Background: on a camera aircraft, a stabilised camera and its control board are isolated from vibration by four rubber balls. This part hangs from the balls and carries the rest; 100 a year. Positions are from the centre of the balls, with y toward the tail.

- The balls, 17 mm across, are at x = ±31, y = ±29 mm and snap into 8 mm holes in 2 mm sheet.
- The board, 44 mm square, stands on 3 mm spacers on top, with M2 screws at x = ±19, y = ±19.
- A bracket for the camera's motors bolts underneath. Its head is 26 mm wide and covers y = 35 to 48, with M3 threads at x = ±8, y = 41.5.
- In front of itself the bracket carries 0.21 kg, a lens filter included, centred near y = -12, at up to 3 g.
- The board's underside must not be shorted.

The camera hangs well ahead of its bracket, so the bracket twists the plate: 0.21 kg at 3 g is 6.2 N, and over 53.5 mm that makes 0.33 N m. The plate meets it with a tail 28 mm wide, slightly wider than the bracket's head and 1 mm longer. Through the two 3.4 mm screw holes 21 mm of width remain, and in 2 mm sheet the stress is about 23 MPa, which phenolic laminate bears.

Laminate also insulates, so the board's solder side is safe above it. The balls set the thickness, and routing from sheet needs no tool.

Diagonal strips, 21 mm wide, reach from ball to ball and pass under the board's corners, where the 2.2 mm holes for its screws lie. A 42 mm wide middle ties the strips to the tail. There is a 20 mm hole in the centre.

The model, in CadQuery:

```python
"""Lower damper plate."""

import math
import cadquery as cq

M3_CLEAR = 3.4
PLATE = 2
DAMPER_Y = -165
DAMPER_SPREAD = (62, 58)
DAMPER_HOLE = 8
LOBE_R = 10.5
DAMPER_WAIST = 42
ROLL_FACE_Y = -117
DROP_HEAD = (26, 13, 8)
DROP_SCREWS = 16
GIMBAL_BOARD_HOLES = 38
SIDES = (-1, 1)


def damper_plate(tail):
    x, y = DAMPER_SPREAD[0] / 2, DAMPER_SPREAD[1] / 2
    outline = cq.Workplane("XY").rect(DAMPER_WAIST, DAMPER_SPREAD[1] + 4).extrude(PLATE)
    outline = outline.union(
        cq.Workplane("XY").center(0, tail / 2).rect(DROP_HEAD[0] + 2, tail).extrude(PLATE)
    )
    for s in SIDES:
        outline = outline.union(
            cq.Workplane("XY")
            .slot2D(2 * math.hypot(x, y) + 2 * LOBE_R, 2 * LOBE_R, s * math.degrees(math.atan2(y, x)))
            .extrude(PLATE)
        )
    # the corners all lie inboard of the lobes
    inboard = cq.selectors.BoxSelector((-x + LOBE_R - 2, -tail - 1, -1), (x - LOBE_R + 2, tail + 1, PLATE + 1))
    return (
        outline.edges("|Z").edges(inboard).fillet(2.5)
        .faces(">Z").workplane(origin=(0, 0, 0))
        .rarray(*DAMPER_SPREAD, 2, 2).hole(DAMPER_HOLE)
    )


face = ROLL_FACE_Y - DAMPER_Y
plate = (
    damper_plate(face + 1)
    .faces(">Z").workplane(origin=(0, 0, 0))
    .rarray(GIMBAL_BOARD_HOLES, GIMBAL_BOARD_HOLES, 2, 2).hole(2.2)
    .pushPoints([(s * DROP_SCREWS / 2, face - DROP_HEAD[1] / 2) for s in SIDES]).hole(M3_CLEAR)
    .pushPoints([(0, 0)]).hole(20)
)

result = plate
```
